In the middle of a carousel, a round cap closes the top of an acrylic light diffuser and serves as the grip by which the two are lifted off together. The diffuser's top face is flat out to 125 mm diameter, with a 90 mm opening. Round the opening stands a spigot of 95.8 mm diameter, 1.5 mm high. Three M3 screws come up through the 3.5 mm flange on a 110 mm circle and reach 4 mm above its face. A lamp lead bows up to 3 mm above that face near the centre. Light fins begin at a radius of 63 mm and rise 6 mm above the face. It is the most visible part of the machine. 40 a year.

A visible round part at 40 a year is a turning job: a slice of 6061 bar. The cap is 125 mm across, which leaves 0.5 mm to the fins, and 8.5 mm high, so its rim stands 2.5 mm above them and fingers can find it.

One recess, 96 mm across and 6 mm deep, does two jobs. Its wall centres the cap on the spigot with 0.1 mm all round, and its depth clears the lead. A 2.5 mm top remains.

The three M3 holes are tapped from below into the thick rim, so the top stays plain. The thread is 5.3 mm deep for 4 mm of screw. With the drill's run-out and point, only 0.95 mm of metal is left above each hole, so drilling depth has to be watched.

The part in CadQuery (millimetres):

```python
"""Centre cap."""

import math
import cadquery as cq


def polar(radius, angle, z=0.0):
    return (radius * math.cos(math.radians(angle)), radius * math.sin(math.radians(angle)), z)


def bolt_circle(radius, count, first, z=0.0):
    return [polar(radius, first + 360 * k / count, z) for k in range(count)]


PITCH = {2: 0.4, 2.5: 0.45, 3: 0.5, 4: 0.7, 5: 0.8, 6: 1, 8: 1}
TAP_DRILL = {2: 1.6, 2.5: 2.05, 3: 2.5, 4: 3.3, 8: 7}
LEAD_IN = 0.4
SPOKE_FIRST = 82.5
CAP_D = 125
CAP_H = 8.5
CAP_RECESS = 96
CAP_RECESS_H = 6
CAP_SCREWS = bolt_circle(55, 3, SPOKE_FIRST)
CAP_THREAD = 5.3


def turn(profile):
    """Revolves (radius, z) points about the z axis."""
    return cq.Workplane("XZ").polyline(profile).close().revolve(360, (0, 0), (0, 1))


def drilled_depth(size, depth):
    return depth + 3 * PITCH[size]


def tapped(size, depth):
    drill = TAP_DRILL[size] / 2
    bottom = drilled_depth(size, depth)
    tip = bottom + drill / math.tan(math.radians(59))
    return turn([(0, 0), (size / 2, 0), (size / 2, depth), (drill, depth), (drill, bottom), (0, tip)])


c = LEAD_IN
cap = turn([(0, CAP_RECESS_H), (CAP_RECESS / 2, CAP_RECESS_H), (CAP_RECESS / 2, c), (CAP_RECESS / 2 + c, 0), (CAP_D / 2, 0), (CAP_D / 2, CAP_H - c), (CAP_D / 2 - c, CAP_H), (0, CAP_H)])
for point in CAP_SCREWS:
    cap = cap.cut(tapped(3, CAP_THREAD).translate(point))

result = cap
```
